A toy dog's left front leg wears a sleeve of curly cloth, sewn from an outer and an inner panel along an upright plane 1.6 mm outward of the foot's middle; design the outer one, 200,000 a year. Heights count from the floor. The hard foot inside is 22 mm long, 12 mm wide and 18 mm high, with a sole curved at 69.3 mm radius whose lowest point is 0.7 mm up. The panel is glued to that foot. Its upper edge is sewn to the body's coat 38 mm up, on a level line centred 4 mm behind the foot's middle. The leg swings about 12° each way and lifts 6 mm, twice a second, and has to roll over its sole without catching on the floor. It should look like a plump paw and shin.

The sole sets the cloth: between the foot and the floor there is 0.7 mm, so the fabric is 0.7 mm thick. It is shaped over a pad, because a paw that bulges forward and closes underneath cannot be had from one flat piece without darts.

Underneath, the panel follows a curve of 70 mm radius, concentric with the foot's sole, so the leg rolls on an even layer of cloth for about 7° each way. From there to 12° it tips over the foot's rounded end and sinks about 0.2 mm; the loose cloth beyond the foot gives by as much, so nothing catches. Above that it swells to a paw about 15 mm deep from the seam's plane. The foot's outer face lies only 4.4 mm from that plane, so the leg looks plump while the bone stays light. The shin above is about 12 mm deep and sits 5 mm further back, which makes the toes stand forward.

Curls that rise and dip by up to 1.2 mm cover the panel above the sole. They fade out over the last 4.5 mm below the upper edge, which is cut level, so the seam to the coat lies flat.

The part in CadQuery (millimetres):

```python
"""Left foreleg fur outer."""

import math
import cadquery as cq


def sin(degrees):
    return math.sin(math.radians(degrees))


def cos(degrees):
    return math.cos(math.radians(degrees))


def aim(turn, rise):
    """The direction that lies so many degrees to the right of the nose, and so many above it."""
    return (-cos(turn) * cos(rise), sin(turn) * cos(rise), sin(rise))


CLOTH = 0.7
CURL_HEIGHT, CURL_PITCH, BACKING_CURL = 1.2, 7, 0.75
BLEND, MESH = 3, 1.65  # how softly lumps run together; the step between lofted points
CURL_FADE = 4.5

SOLE_R = 70  # it stands on a sole that rolls on the floor
# (centre, half sizes, fullness); a fullness of 2 is an ellipsoid
FRONT_LUMPS = (((4, 0, 22), (18, 12, 42), 2.5), ((-1, 0, 8), (18, 14, 14), 2.5))  # shin, paw
COLLAR = (4, 0, 38)  # the middle of the opening above


def outside(x, y, z, curls=0):
    """How far a point lies outside the stuffed shape, with curls of that height."""
    y, weight = math.hypot(y, 1), 0
    for (cx, cy, cz), (a, b, c), n in FRONT_LUMPS:
        size = (abs((x - cx) / a) ** n + abs((y - cy) / b) ** n + abs((z - cz) / c) ** n) ** (1 / n)
        weight += math.exp(-math.hypot(x - cx, y - cy, z - cz) * (1 - 1 / size) / BLEND)
    gap = -BLEND * math.log(weight) - (curls and curls * curl(x, y, z))
    height = math.hypot(x, z - SOLE_R) - SOLE_R + CLOTH / 2
    return max(gap, height) + max(4 - abs(gap - height), 0) ** 2 / 16


def curl(x, y, z, waves=11):
    """Height of the curls, from -1 to 1: waves of one pitch that run every way."""
    height = 0
    for k in range(waves):
        up = (k + 0.5) / waves
        across = math.sqrt(1 - up * up) * (x * math.cos(2.4 * k) + y * math.sin(2.4 * k))
        height += math.sin((across + 0.9 * up * z) * math.tau / CURL_PITCH + 1.3 * k * k)
    return math.tanh(height / 3.4)


def slope(point, curls=0, step=0.8):
    x, y, z = point
    return cq.Vector(
        outside(x + step, y, z, curls) - outside(x - step, y, z, curls),
        outside(x, y + step, z, curls) - outside(x, y - step, z, curls),
        outside(x, y, z + step, curls) - outside(x, y, z - step, curls),
    ).normalized()


def evenly(line, count):
    """Points at even steps along a line of points."""
    run = [0]
    for a, b in zip(line, line[1:]):
        run.append(run[-1] + math.dist(a, b) + 1e-9)
    points, i = [], 1
    for k in range(count):
        s = run[-1] * k / (count - 1)
        while i < len(line) - 1 and run[i] <= s:
            i += 1
        share = (s - run[i - 1]) / (run[i] - run[i - 1])
        points.append(tuple(a + (b - a) * share for a, b in zip(line[i - 1], line[i])))
    return points


def settled(point):
    """The nearest point on the stuffed shape."""
    return (cq.Vector(*point) - slope(point) * outside(*point)).toTuple()


def net(count=51):
    """An even net of points on the +y half of a stuffed shape. Its rows run from seam to seam; at a closed end they shrink to a point."""
    centre, reach, _ = FRONT_LUMPS[0]
    rows = []
    for level in (2 * k / (count - 1) - 1 for k in range(count)):
        end = COLLAR if level > 0 else centre
        x, _, z = (c + (o - c) * abs(level) for c, o in zip(centre, end))
        rise = 0 if level > 0 else 90 * level
        rows.append([])
        for turn in (180 * k / (count - 1) for k in range(count)):
            way = [r * w for r, w in zip(reach, aim(turn, rise))]
            near, far = 0, 2.2
            for _ in range(15):
                middle = (near + far) / 2
                point = tuple(p + w * middle for p, w in zip((x, 0, z), way))
                near, far = (middle, far) if outside(*point) < 0 else (near, middle)
            rows[-1].append(point)
    for _ in range(8):
        rows = [evenly(row, count) for row in zip(*(evenly(column, count) for column in zip(*rows)))]
        for i in range(1, count - 1):
            for j in range(1, count - 1):
                around = (rows[i - 1][j], rows[i + 1][j], rows[i][j - 1], rows[i][j + 1])
                rows[i][j] = tuple(sum(c) / 4 for c in zip(*around))
        rows[1:-1] = [[settled(point) for point in row] for row in rows[1:-1]]
    for _ in range(2):
        longest = max(sum(map(math.dist, row, row[1:])) for row in rows)
        rows = list(zip(*(evenly(row, round(longest / MESH)) for row in rows)))
    return rows


def pile():
    """At each point of the net: the point, its step onto the shape, the curl that rises there, and the curl's normal. Curls die out at both ends."""
    def tuft(point, *ends):
        height = CURL_HEIGHT * min(1, min(math.dist(point, end) for end in ends) / CURL_FADE) ** 2
        normal, plain = slope(point), outside(*point)
        return (
            cq.Vector(*point),
            normal * -plain,
            normal * (plain - outside(*point, height)),
            slope(point, height * BACKING_CURL),
        )

    rows = net()
    return [[tuft(*points) for points in zip(row, rows[0], rows[-1])] for row in rows]


def tip(point):
    """A wire that is shrunk to a point: the tip of a cone."""
    cone = cq.Solid.makeCone(0, 1, 1, pnt=point)
    edges = [edge for face in cone.Faces() for wire in face.Wires() for edge in wire]
    return cq.Wire.assembleEdges([min(edges, key=lambda edge: edge.Length())])


def cloth_face(tufts, curls, offset):
    """A face of the cloth, so far from its middle and with that share of the curls. Its hem is cut flat."""
    up = cq.Vector(0, 0, 1)

    def lifted(point, step, rise, normal):
        shift = step + rise * curls + normal * offset
        at_hem = max(0, 1 - abs(point.z - COLLAR[2]) / CURL_FADE)
        upward = up - normal * normal.z
        return point + shift - upward * (at_hem ** 2 * shift.z / max(upward.z, 0.1))

    def run_out(inner, end):
        """Close, straight rows, which keep the loft from flaring at its end."""
        return [[a + (b - a) * (k / 8) for a, b in zip(inner, end)] for k in range(1, 9)]

    def section(row):
        if (row[0] - row[-1]).Length < 0.01:
            return tip(row[0])
        edge = cq.Edge.makeSpline(
            row,
            tangents=[row[1] - row[0], row[-1] - row[-2]],
            parameters=list(range(len(row))),
            scale=False,
        )
        return cq.Wire.assembleEdges([edge])

    first, *rows, last = [[lifted(*tuft) for tuft in row] for row in tufts]
    rows = [*reversed(run_out(rows[0], first)), *rows, *run_out(rows[-1], last)]
    loft = cq.Solid.makeLoft([section(row) for row in rows])
    return next(face for face in loft.Faces() if face.geomType() == "BSPLINE")


def panel():
    """The panel of fur cloth on the +y side."""
    tufts = pile()
    face = cloth_face(tufts, 1, CLOTH / 2)
    backing = cloth_face(tufts, BACKING_CURL, -CLOTH / 2)
    rims = [
        cq.Face.makeRuledSurface(a, b)
        for a, b in zip(face.Edges(), backing.Edges())
        if a.Length() > 0.01
    ]
    return cq.Solid.makeSolid(cq.Shell.makeShell([face, backing, *rims])).fix()


cloth = cq.Workplane(obj=panel()).clean().mirror("XZ")

result = cloth
```
